We need a bracket, six a year, that ties the end of a guard rail to the rear right leg of a small aircraft. The leg is a 10 mm tube without holes. With the datum on its axis, x aft, y outboard and z up, its top leans 5° aft and 5° inboard.

The rail is 14 mm wide and 4 mm thick. Its M3 end hole lies at x 26.3, y 27.7, with the rail's top face at z −4. Blades pass 17 mm ahead of the leg's axis, from z 17 upward. If the craft meets a wall at 1 m/s while tilted 15°, the rail's end bends the bracket with an estimated 3.5 N m at the leg.

The leg leans two ways while the rail lies flat, so the collar and the arm are at an odd angle to each other. Sintering PA12 makes that in one piece without a fixture or a mould.

The arm is a flat bar with round ends, as wide as the rail at 14 mm, and 6 mm thick. It lies on the rail's top face and reaches 38 mm from the leg's axis. Its section modulus in the weak direction is 84 mm³, so 3.5 N m gives 42 MPa. That is close to the limit of sintered nylon, and this arm is the first thing I would test.

The rail's screw comes from below into a 6 mm threaded insert, as long as the arm is thick. The collar is 16 mm round and 8 mm high, with a 1 mm slit and an M3 pinch screw through two ears. It needs no hole in the leg, and it slides to meet the rail's height.

The part in OpenSCAD (millimetres):

```openscad
// Rear right clip.

$fn = 96;

ROTOR_X = 165;
ROTOR_Y = 170;
M3_CLEAR = 3.2;
INSERT_D = 4;
INSERT_L = 6;
SMALL_TUBE = 10;
SIDE_Z = 151;
RAIL_W = 14;
RAIL_R = 172;
RAIL_END_ANGLE = 40;
LOWER_RAIL_T = 4;
LOWER_RAIL_Z = 72;
LOWER_RAIL_RUN = 100;
LEG_X = 341;
LEG_LEAN = 5;
LEG_SPLAY = 5;
SLIT = 1;
COLLAR_D = 16;
COLLAR_H = 8;
EAR_REACH = 14.5;
EAR_T = 8;
EAR_SCREW = 10.5;
REAR_CLIP_Z = 80;
// section of the rear clip's arm
CLIP_ARM_W = RAIL_W;
CLIP_ARM_T = 6;
eps = 0.01;

// On the rail's middle line: at that angle round the rotor, then run along the tangent.
function rail_point(angle, run = 0) = [
    ROTOR_X + RAIL_R * cos(angle) + run * sin(angle),
    ROTOR_Y + RAIL_R * sin(angle) - run * cos(angle)
];

LOWER_RAIL_END = rail_point(RAIL_END_ANGLE, LOWER_RAIL_RUN);
LEG_UP = [sin(LEG_LEAN), -cos(LEG_LEAN) * sin(LEG_SPLAY), cos(LEG_LEAN) * cos(LEG_SPLAY)];

// The rear right leg's axis at that height.
function leg_point(z) = [LEG_X, ROTOR_Y, SIDE_Z] - LEG_UP * ((SIDE_Z - z) / LEG_UP[2]);

// The rail's screw, from the clip's origin on the leg.
screw = [LOWER_RAIL_END[0], LOWER_RAIL_END[1], LOWER_RAIL_Z + LOWER_RAIL_T] - leg_point(REAR_CLIP_Z);

// Along the leg, with x towards the ears, inboard.
module on_collar() {
    rotate([LEG_SPLAY, 0, 0])
        rotate([0, LEG_LEAN, 0])
            rotate([0, 0, -90])
                children();
}

module arm() {
    translate([0, 0, screw[2]])
        linear_extrude(CLIP_ARM_T)
            hull() {
                circle(d = CLIP_ARM_W);
                translate([screw[0], screw[1]])
                    circle(d = CLIP_ARM_W);
            }
}

module collar() {
    linear_extrude(COLLAR_H, center = true) {
        circle(d = COLLAR_D);
        translate([0, -EAR_T / 2])
            square([EAR_REACH, EAR_T]);
    }
}

module collar_cuts() {
    cylinder(d = SMALL_TUBE, h = 3 * COLLAR_H, center = true);
    translate([0, -SLIT / 2, -3 * COLLAR_H / 2])
        cube([2 * EAR_REACH, SLIT, 3 * COLLAR_H]);
    translate([EAR_SCREW, 0, 0])
        rotate([90, 0, 0])
            cylinder(d = M3_CLEAR, h = EAR_T + 1, center = true);
}

difference() {
    union() {
        arm();
        on_collar() collar();
    }
    on_collar() collar_cuts();
    translate(screw - [0, 0, eps])
        cylinder(d = INSERT_D, h = INSERT_L + 0.5 + eps);
}
```
